The wrist fork of a robot turns in the mouth of its forearm, and a rubber lip seal there keeps dust out. The seal can't run on the fork itself. Its aluminium root is 124 mm across but has two flats, 3 mm deep, each with a 26 mm channel cut into it. I need a round running face over that. Ahead of the shoulder a cover on each flat shuts its channel; both covers are bedded in sealant, on the fork and against the front of this part.

Zero is the fork's shoulder, 133 mm across; the root runs back from it. The seal is 130 x 145 x 7 and sits from 1.5 to 8.5 mm behind the shoulder. It is already in the mouth when the fork is pushed in. The fork turns at up to 360°/s, and there is no load beyond the lip's drag. The shop air is damp and gritty. Sixty a year.

A full ring bridges the flats and channels and gives the lip an unbroken circle. I turn it from 304 tube, since rust under the lip would soon let dust in. The running face is polished. At about 200 HV it is harder than the fork's aluminium, but well short of the 45 HRC that seal makers ask for, so grit will wear a groove in it. Look at the face whenever the seal is changed, and replace the ring once a fingernail catches in it.

The bore is 124.1 mm, 0.1 mm over the root, which leaves room for adhesive. The outside is the seal's 130 mm, so the wall is just under 3 mm, enough to stay round where nothing supports it.

It is 10 mm wide. Set against the shoulder, it covers the seal's 1.5 to 8.5 mm with something over at both ends. The rear edge has a 1 mm chamfer, which enters the lip first and opens it without folding it back. A small chamfer inside the front edge clears the corner of the shoulder. At one turn a second the lip slides at 0.4 m/s.

The part in OpenSCAD (millimetres):

```openscad
// Seal collar. The fork's shoulder is at z = -71.5, and the root runs back from it toward -z.

$fn = 360;

LEAD_IN = 1;

WRIST_STANDOFF = 72;  // the forearm's mouth lies this far behind z = 0
MOUTH = -WRIST_STANDOFF;
MOUTH_SEAL = [130, 145, 7];
ROLL_FLANGE_D = 124;
FORK_ROOT_D = ROLL_FLANGE_D;
FORK_SHOULDER = MOUTH + 0.5;
// bonded on the fork's root: it bridges the flats and channels, and gives the mouth's seal a round face
SEAL_COLLAR_BORE = FORK_ROOT_D + 0.1;
SEAL_COLLAR_WIDTH = 10;
SEAL_COLLAR_CHAMFER = 0.5;
SEAL_COLLAR_REAR = FORK_SHOULDER - SEAL_COLLAR_WIDTH;
SEAL_COLLAR_PROFILE = [
    [SEAL_COLLAR_BORE / 2, SEAL_COLLAR_REAR],
    [MOUTH_SEAL[0] / 2 - LEAD_IN, SEAL_COLLAR_REAR],
    [MOUTH_SEAL[0] / 2, SEAL_COLLAR_REAR + LEAD_IN],
    [MOUTH_SEAL[0] / 2, FORK_SHOULDER],
    [SEAL_COLLAR_BORE / 2 + SEAL_COLLAR_CHAMFER, FORK_SHOULDER],
    [SEAL_COLLAR_BORE / 2, FORK_SHOULDER - SEAL_COLLAR_CHAMFER]
];

rotate_extrude()
    polygon(SEAL_COLLAR_PROFILE);
```
